The forearm link of a small robot is a sandwich: two side plates with a rail along each edge. Design the side plate opposite the drive.

Origin on the elbow's axis, y along the forearm.
- A stub axle with a 10.04 mm seat is pressed in at the origin and runs in a bearing outside.
- The rails are 7 mm wide, centred at x = ±18.5. M2 screws pass through at y = 34, 56 and 78; a 3 mm dowel at y = 45 in each rail must stay in this plate.
- The next joint's motor hangs between the rails from y = 82 back to y = 35.5. It is 28.2 mm square and thicker than the sandwich.
- Four M3 socket screws in the other plate, on a 22 mm circle where it crosses the x and y axes, are tightened through this one. Their heads are 5.5 mm.
- Room: 7.3 mm between rails and fork; 26 mm radius round the elbow.
- Bending moment on the whole link: 2.6 N m from weight, and up to 11.7 N m when the stop brakes the elbow.
- Two a year.

The motor decides the shape. It is thicker than the link, so the plate is forked round it: a 30 mm opening from y = 34 leaves 0.9 mm at each side and 1.5 mm behind. What remains is two 7 mm prongs, exactly over the rails. Round the elbow the plate is a half circle of 22 mm radius.

Plate of 6.35 mm fits the 7.3 mm. If the three layers shared the 11.7 N m flatwise, their weak way, without helping each other, this one would take 3.9 N m. Through the M2 holes the prongs have 9.6 x 6.35² / 6 = 65 mm³, so about 60 MPa, which is under a quarter of the yield strength of 6061-T6 aluminium, some 275 MPa.

The outline is laser-cut. Axle, dowel and screw holes are made in one set-up, since they line this axle up with the drive on the other side. Dowel holes are blind, 3 mm deep and 0.02 mm tight, so the pins stay. Four 6 mm holes let screw heads and key through.

CAD program (build123d, mm):

```python
"""Arm idle plate."""

from math import cos, radians, sin
from build123d import *

PLATE = 6.35
M2_CLEAR = 2.2
M3_COUNTERBORE = 6
LEAD_IN = 0.3
REAMED_PRESS = 0.02
CHEEK_BEARING = (10, 26, 8)  # 6000-2RS C4
CAP_SCREW_R = 11
DOWEL_D = 3
ARM_LINK = dict(length=82, width=44, window=34, rail=28, screw=34)
RAIL_W = 7
LINK_SCREW_END = 4
LINK_DOWEL_GRIP = 3
FLIP = Rot(180, 0, 0)


def polar(r, angle, centre=(0, 0)):
    return centre[0] + r * cos(radians(angle)), centre[1] + r * sin(radians(angle))


def circle_of(r, count, start=0):
    return [polar(r, start + 360 * k / count) for k in range(count)]


def with_lead_in(d):
    """The sizes of a fitting hole with a chamfered mouth."""
    return dict(radius=d / 2, counter_sink_radius=d / 2 + LEAD_IN, counter_sink_angle=90)


def from_below(points, z=0):
    """Places for holes that enter the underside."""
    return Locations(*[Pos(x, y, z) * FLIP for x, y in points])


CAP_HOLES = circle_of(CAP_SCREW_R, 4)


def link_screws(link):
    first, last = link["screw"], link["length"] - LINK_SCREW_END
    return [(side * (link["width"] - RAIL_W) / 2, y) for side in (1, -1) for y in (first, (first + last) / 2, last)]


def link_dowels(link):
    """Midway between each rail's first two screws; they keep the stub axle in line with the drive's spigot."""
    screws = link_screws(link)
    return [(x, (y + next_y) / 2) for (x, y), (_, next_y) in (screws[:2], screws[3:5])]


def link_outline(link):
    """A side plate: round at the joint, forked round the next joint's motor."""
    with BuildSketch() as outline:
        Circle(link["width"] / 2)
        Rectangle(link["width"], link["length"], align=(Align.CENTER, Align.MIN))
        with Locations((0, link["window"])):
            Rectangle(link["width"] - 2 * RAIL_W, link["length"], align=(Align.CENTER, Align.MIN), mode=Mode.SUBTRACT)
        if "notch" in link:
            width, floor = link["notch"]
            with Locations((0, floor)):
                Rectangle(width, link["length"], align=(Align.CENTER, Align.MIN), mode=Mode.SUBTRACT)
        with Locations(*link_screws(link)):
            Circle(M2_CLEAR / 2, mode=Mode.SUBTRACT)
    return outline.sketch


link = ARM_LINK

with BuildPart() as plate:
    extrude(link_outline(link), amount=PLATE)
    with Locations((0, 0, PLATE)):
        CounterSinkHole(**with_lead_in(CHEEK_BEARING[0]))
    with Locations(*CAP_HOLES):
        Hole(M3_COUNTERBORE / 2)  # lets the drive plate's screws and their key through
    with from_below(link_dowels(link)):
        CounterSinkHole(**with_lead_in(DOWEL_D - REAMED_PRESS), depth=LINK_DOWEL_GRIP)

result = plate.part
```
